- Holds one lift motor on top of a drone's boom.
- Datum: the motor's axis, upright.
- Above: motor foot of 60 mm diameter, four M4 threads on a 32 mm circle at 45° to the boom, screws from below.
- Three 4.5 mm leads drop side by side from the foot, 19.5 mm to one side of the boom. They end in one plug of 16 × 7 mm, its corners rounded by 1.4 mm, which must pass the plate.
- Below: seats 47 mm ahead of and behind the axis, each 32 mm wide and 10 long, with two M4 threads 22 mm apart across the boom.
- A 25 mm tube runs along the boom, its top 6.5 mm below the seats.
- The boom's skin lies 0.9 mm below the seats, with a 48 mm hole about the motor's axis.
- Thrust 120 N up, torque 3.6 N·m, steady vibration.
- Rain and sun; 600 a year.

This plate is a short beam: 120 N pulls at its middle and two seats hold it 94 mm apart. The moment is 120 × 94/4 = 2.8 N·m. Across the centre 34 mm of metal is left between the holes, so a 3 mm plate with rounded slot edges sees 56 MPa even if the motor's foot adds no stiffness. That is low for 6061-T6 and leaves room for vibration.

A 62 mm disc backs the foot, and a 36 × 108 mm strip reaches both seats. Radii of 12 mm blend the two, where a sharp corner would start a crack.

The leads pass through a slot of 20 × 8 mm whose inner edge clears the tube by 3 mm. There is one on each side, so the plate has no wrong way round. The motor's screw heads fit in the gap above the tube. It is cut by laser and anodised.

The plug sets the slot's length. It does not pass a slot of 18 mm: its corners reach 4.04 mm from the centre of the slot's round end, which has a radius of 4 mm. Slots 20 mm long let it through with 0.4 mm to spare.

The slot's sides are only 1.75 mm from bare leads that shake. A sharp edge there can wear through them, short the motor and bring the drone down. So the slots' edges are rounded by 0.5 mm before anodising, and the three leads get a heat-shrink sleeve from the motor's foot to below the boom's skin. It goes on over the plug and is 1 mm thick once shrunk. Leads and sleeve together take up at most 16.5 × 6.5 mm, which leaves 0.75 mm to each side of the slot.

The part in CadQuery (millimetres):

```python
"""Motor plate."""

import cadquery as cq

BRACKET_W = 32
BRACKET_SCREW = 11
MOUNT_Y, MOUNT_T, MOUNT_D, MOTOR_PCD = 47, 3, 62, 32
MOTOR_LEAD, LEAD_SLOT = 19.5, (20, 8)  # for three phase leads in their sleeve, and their plug
SLOT_ROUND = 0.5  # on the slots' edges, to spare the leads


def in_waist(edge):
    p = edge.Center()
    return abs(p.x) < BRACKET_W / 2 + 3 and abs(p.y) < MOUNT_D / 2


def beside_leads(edge):
    p = edge.Center()
    return abs(abs(p.x) - MOTOR_LEAD) < LEAD_SLOT[1] / 2 + 1 and abs(p.y) < LEAD_SLOT[0] / 2 + 1


arm = cq.Workplane("XY").box(BRACKET_W + 4, 2 * MOUNT_Y + 14, MOUNT_T).edges("|Z").fillet(6)

mount = (
    cq.Workplane("XY")
    .circle(MOUNT_D / 2)
    .extrude(MOUNT_T / 2, both=True)
    .union(arm)
    .edges("|Z")
    .filter(in_waist)
    .fillet(12)
)

blank = (
    mount.faces(">Z")
    .workplane(origin=(0, 0, 0))
    .pushPoints([(0, 0)])
    .circle(6)
    .cutThruAll()
    .polarArray(MOTOR_PCD / 2, 45, 360, 4)
    .circle(2.25)
    .cutThruAll()
    .rarray(2 * MOTOR_LEAD, 1, 2, 1)
    .slot2D(*LEAD_SLOT, 90)
    .cutThruAll()
    .rarray(2 * BRACKET_SCREW, 2 * MOUNT_Y, 2, 2)
    .circle(2.25)
    .cutThruAll()
)

result = blank.faces("|Z").edges().filter(beside_leads).fillet(SLOT_ROUND)
```
